The plate closes the rear of a small robot joint's motor and carries the second rotor bearing, with the brake and a circuit board behind it. Its datum is the rear end of the motor housing, which has a 38.06 mm bore and four M2 threads on a 42 mm circle at 0, 75, 180 and 285°. The 21 × 4 mm bearing reaches from 2.8 mm in front of the datum to 1.2 behind, followed by a wave spring 0.7 mm high that presses with 30 N. In front, the motor's windings come within 1.7 mm of the datum, and are open inside 25.6 mm diameter. At 3 mm behind the datum sit a 0.2 N m brake, with three M2 screws on a 26 mm circle, and three M2 board posts on 34.4 mm, both at 90, 210 and 330°; angles run anticlockwise, seen from the brake. The plate's rim, in the link's bore of 46.2 mm, stops there on a shoulder of 43 mm bore, which has notches 2.5 mm deep for M2 screw heads at the angles of the housing's threads. Motor leads pass through 16.4 mm from the axis at 30°, and those of the winding's temperature sensor as far out at 160°. Yearly number: 900.

What matters is that the bearing seat is true to the pilot, so both are turned in one clamping, from 7075, whose strength suits the thin M2 threads.

The pilot, 38.02 mm, enters the housing's bore by 0.9 mm, which leaves 0.8 mm to the windings. The bearing needs more depth than that, so a hub of 23.6 mm stands forward inside the windings, with 1 mm to spare all round. Behind the bearing a 1.1 mm lip backs up the spring.

The rim is 3 mm thick and 45.8 mm across, so it overlaps the link's shoulder by 1.4 mm. The four fixing screws keep their heads on top of the plate. As their spacing is uneven, notches in the shoulder can accept the joint in one position only.

The brake and board threads go right through 3.9 mm of metal. Two holes, 3.5 and 2.5 mm, let out the motor leads and the winding's temperature sensor.

The part in build123d (millimetres):

```python
"""Small rear plate. The motor housing's rear end, the brief's datum, is at z = 61; z runs on toward the brake."""

import math
from dataclasses import dataclass
from build123d import *

SHOULDER_HEIGHT, UPPER_ARM, FOREARM, WRIST_OFFSET, WRIST_LENGTH = 122, 316, 248, 106, 140
LEAN, DROOP, WRIST_RISE = 38, 30, 12  # upper arm from upright, forearm below level, J5 above level
BARREL = 81  # outside diameter of the large housings
WRIST = 55
GAP = 1
PLAY, SLIP, BOND = 0.04, 0.025, 0.06  # on diameter: pilots; ground and bored seats; the stators' seats
J1_FACE = 25.5
TURRET_LEG = 50
TIE_CIRCLE = 61
TIE_SCREW = 5
J4_MOUTH = 42
J5_MOUTH = 76
J6_MOUTH = 49.5


class Large:
    """Cartridge of J1 to J3. z runs from the output face to the board"""
    name, skin, body, nose, bore_to = "Large", BARREL, 74, 9.5, 84
    flange, flange_t, out_circle, out_count, out_screw, dowel, dowel_at = 72, 8.5, 46, 8, 5, 4, 23
    radial_z, radial_count, radial_start, radial_screw = 4.25, 12, 7.5, (3, 10)
    race_bore, race_split, race_from, race_to = 16, 44, 9.5, 21
    gear, pitch, spline_from, spline_to, lip = 70, 50.8, 42.3, 49.8, 3.5
    gear_circle, gear_count, gear_screw, gear_seat, access = 62, 12, (3, 40), 15, 6
    boss, boss_to, cup_circle, cup_count, cup_screw, cup_room = 32, 25.6, 24, 8, (5, 25), 54
    hub, hub_from, tube, tube_bore, shaft_bore, oring = 28, 37.5, 15, 12.5, 16.5, (53, 1)
    seat, bearing, front_bearing, rear_bearing, wall_to = 21, (25, 32, 4), 51.6, 76.7, 55.6
    stator, air_gap, rotor_bore, stack_from, stack, overhang, slots = 60, 43, 33, 58.5, 14, 4, 18
    pilot, plate_hub, plate_from, plate_step, housing_to, plate_to = 71.5, 38, 77.3, 78.8, 78.5, 84
    plate_circle, plate_angles, plate_screw, plate_sink = 66, [22.5 + 45 * k for k in range(8)], (3, 10), 3.2
    brake, brake_to, brake_circle, brake_screw, brake_seat = 46, 94.5, 40, (2.5, 12), 91.5
    ring_from, ring_to, output_ring, motor_ring = 91.5, 96.7, 27.4, 39
    post_circle, post_angles, post_screw, post_stud, board, board_z = 52, (0, 90, 180, 270), 2.5, 5, 68, 99
    lead, lead_hole, brake_lead, motor_wire, brake_wire, thermistor_wire = (26, 20), 5, (26, 160), 62, 34, 60
    plate, seal_seat, bundle, band_z, anchor_tie = 73.8, (2, 1.5), 3.1, 4.25, 13


class Small:
    """Cartridge of J4 to J6, with the same words"""
    name, skin, body, nose, bore_to = "Small", WRIST, 50, 31.5, 64
    flange, flange_t, out_circle, out_count, out_screw, dowel, dowel_at = 50, 5, 37, 4, 4, 4, 16
    radial_z, radial_count, radial_start, radial_screw = 40.5, 8, 0, (2.5, 6)
    race_bore, race_split, race_from, race_to = 11, 32, 8.4, 13
    gear, pitch, spline_from, spline_to, lip = 50, 35.6, 31.5, 37.5, 0
    race, race_spigot, spline_spigot = 50.2, 1.2, 2  # bearing and toothed ring are centred by spigots in the gear housing's bore
    gear_circle, gear_count, gear_screw, gear_seat, access = 44, 8, (3, 35), 8.4, 6.35
    boss, boss_to, cup_circle, cup_count, cup_screw, cup_room = 23, 16.4, 17, 6, (4, 16), 38
    hub, hub_from, tube, tube_bore, shaft_bore, oring = 18, 27.7, 9, 7, 10, (37, 0.6)
    seat, bearing, front_bearing, rear_bearing, wall_to = 13, (15, 21, 4), 38.8, 58.2, 42
    stator, air_gap, rotor_bore, stack_from, stack, overhang, slots = 38, 25, 17, 46, 10, 3.3, 12
    pilot, plate_hub, plate_from, plate_step, housing_to, plate_to = 38 + BOND, 23.6, 60.1, 61, 61, 64
    plate_circle, plate_angles, plate_screw, plate_sink = 42, (0, 75, 180, 285), (2, 8), 0  # uneven: the heads key the cartridge in its link, and leave the standoffs room to turn
    brake, brake_to, brake_circle, brake_screw, brake_seat = 30, 72.7, 26, (2, 10), 70.5
    ring_from, ring_to, output_ring, motor_ring = 70.5, 74.7, 17, 27
    post_circle, post_angles, post_screw, post_stud, board, board_z = 34.4, (90, 210, 330), 2, 3.5, 41, 77
    lead, lead_hole, brake_lead, motor_wire, brake_wire, thermistor_wire = (16.4, 30), 3.5, (17.5, 150), 48, 28, 44
    plate, seal_seat, bundle, band_z, anchor_tie = 45.8, (1.2, 1.2), 2.9, 39.75, 6.5


WAVE_HEIGHT = 0.7
PITCH = {2: 0.4, 2.5: 0.45, 3: 0.5, 4: 0.7, 5: 0.8, 6: 1, 7: 0.5, 16: 1.5}
HEAD = {2: 3.8, 2.5: 4.5, 3: 5.5, 4: 7, 5: 8.5}


def sin(degrees):
    return math.sin(math.radians(degrees))


def cos(degrees):
    return math.cos(math.radians(degrees))


def polar(radius, angle):
    return radius * cos(angle), radius * sin(angle)


def frame(origin, x, z):
    return Location(Plane(origin, x, z))


X, Z = Vector(1, 0, 0), Vector(0, 0, 1)
ALONG_ARM, ALONG_FOREARM, ALONG_J5 = Vector(0, sin(LEAN), cos(LEAN)), Vector(0, -cos(DROOP), -sin(DROOP)), Vector(0, -cos(WRIST_RISE), sin(WRIST_RISE))
SHOULDER = Z * SHOULDER_HEIGHT
ELBOW = SHOULDER + ALONG_ARM * UPPER_ARM
WRIST_ROOT = ELBOW + ALONG_FOREARM * FOREARM
WRIST_CORNER = WRIST_ROOT - X * WRIST_OFFSET
HAND = WRIST_CORNER + ALONG_J5 * WRIST_LENGTH
J2_FACE, J6_FACE = TURRET_LEG - Large.flange_t, J6_MOUTH + Small.nose
J1 = frame(Z * J1_FACE, X, Z)
J2 = frame(SHOULDER - X * J2_FACE, ALONG_ARM, -X)
J3 = frame(ELBOW - X * J2_FACE, -ALONG_ARM, -X)
J4 = frame(WRIST_ROOT - X * (J4_MOUTH + GAP - Small.nose), ALONG_FOREARM, -X) * Rot(0, 0, 90)
J5 = frame(WRIST_CORNER + ALONG_J5 * (J5_MOUTH + Small.nose), X, -ALONG_J5) * Rot(0, 0, 90)
J6 = frame(HAND - X * J6_FACE, -ALONG_J5, X)
Large.joints, Small.joints = (J1, J2, J3), (J4, J5, J6)
FLIP = Rot(180, 0, 0)


def circle(diameter, count, z, start=0, below=False):
    """Places on a bolt circle, entered from above or from below."""
    return [Pos(*polar(diameter / 2, start + 360 * k / count), z) * (FLIP if below else Pos()) for k in range(count)]


@dataclass
class Holes:
    """Like holes that run down from their places: plain, reamed or tapped, with a counterbore (diameter, depth) or a countersink."""
    places: list
    d: float
    depth: float
    thread: float = 0
    blind: bool = False
    ream: bool = False
    bore: tuple = ()
    sink: float = 0
    tip: float = 0

    def tool(self):
        end, r = -self.depth - (0 if self.blind else 0.3), self.d / 2
        top = [(self.bore[0] / 2, 0), (self.bore[0] / 2, -self.bore[1]), (r, -self.bore[1])] if self.bore else [(self.sink / 2, 0), (r, r - self.sink / 2)] if self.sink else [(r, 0)]
        core = (self.d - PITCH[self.d]) / 2 if self.thread else r
        low = [(r, -self.thread), (core, -self.thread), (core, end)] if self.thread and self.blind else [(r, end)]
        return Solid.revolve(half_section([(0, 0.3), (top[0][0], 0.3), *top[not self.sink:], *low, (0, end - self.tip)]), 360, Axis.Z)


def tapped(places, d, length, blind=True):
    """Threads for screws that go in by length, or right through a wall that thick."""
    return Holes(places, d, round(length + 3.6 * PITCH[d], 1), round(length + 1.7 * PITCH[d], 1), True) if blind else Holes(places, d, length, length)


def drill(patterns):
    for holes in patterns:
        add([place * holes.tool() for place in holes.places], mode=Mode.SUBTRACT)


def chamfered(points):
    """Corners (r, z); a third number is the chamfer there."""
    out = []
    for before, here, after in zip(points[-1:] + points[:-1], points, points[1:] + points[:1]):
        for other in (before, after) if len(here) > 2 else ():
            share = here[2] / math.dist(here[:2], other[:2])
            out.append((here[0] + (other[0] - here[0]) * share, here[1] + (other[1] - here[1]) * share))
        if len(here) == 2:
            out.append(here)
    return out


def half_section(points):
    return Face(Wire.make_polygon([(r, 0, z) for r, z in chamfered(points)]))


def plate_places(j, z):
    return [Pos(*polar(j.plate_circle / 2, angle), z) for angle in j.plate_angles]


def brake_places(j, z):
    return circle(j.brake_circle, 3, z, 90)


def post_places(j, z):
    return [Rot(0, 0, angle) * Pos(j.post_circle / 2, 0, z) for angle in j.post_angles]


def thermistor_place(j, z):
    """The winding's thermistor has its own hole, away from the phases."""
    return Rot(0, 0, j.lead[1] + 130) * Pos(j.lead[0], 0, z)


def tie_places(z):
    return circle(TIE_CIRCLE, 4, z, 45)


def rear_plate_profile(j):
    r, pilot, seat, front = j.plate / 2, (j.pilot - PLAY) / 2, (j.bearing[1] + SLIP) / 2, j.rear_bearing - 0.2
    floor = j.rear_bearing + j.bearing[2] + WAVE_HEIGHT
    return [(seat, front, 0.3), (j.plate_hub / 2, front), (j.plate_hub / 2, j.plate_from), (pilot, j.plate_from, 0.3), (pilot, j.plate_step),
            (r, j.plate_step), (r, j.plate_to, 0.5 if j is Large else 0.2), (seat - 1.5, j.plate_to), (seat - 1.5, floor), (seat, floor)]


def rear_plate_holes(j):
    thick, d = j.plate_to - j.plate_from, j.plate_screw[0]
    return [Holes(plate_places(j, j.plate_to), d + 0.4, thick, bore=(HEAD[d] + 0.4, j.plate_sink) if j.plate_sink else ()),
            tapped(brake_places(j, j.plate_to) + post_places(j, j.plate_to), j.post_screw, thick, False),
            Holes([Pos(*polar(*j.lead), j.plate_to)], j.lead_hole, thick), Holes([thermistor_place(j, j.plate_to)], 2.5, thick),
            *([tapped(tie_places(j.plate_to), TIE_SCREW, thick, False)] if j is Large else [])]


profile = rear_plate_profile(Small)
holes = rear_plate_holes(Small)
milled = ()

with BuildPart() as piece:
    revolve(half_section(profile), Axis.Z)
    drill(holes)
    for cut in milled:
        add(cut, mode=Mode.SUBTRACT)

result = piece.part
```
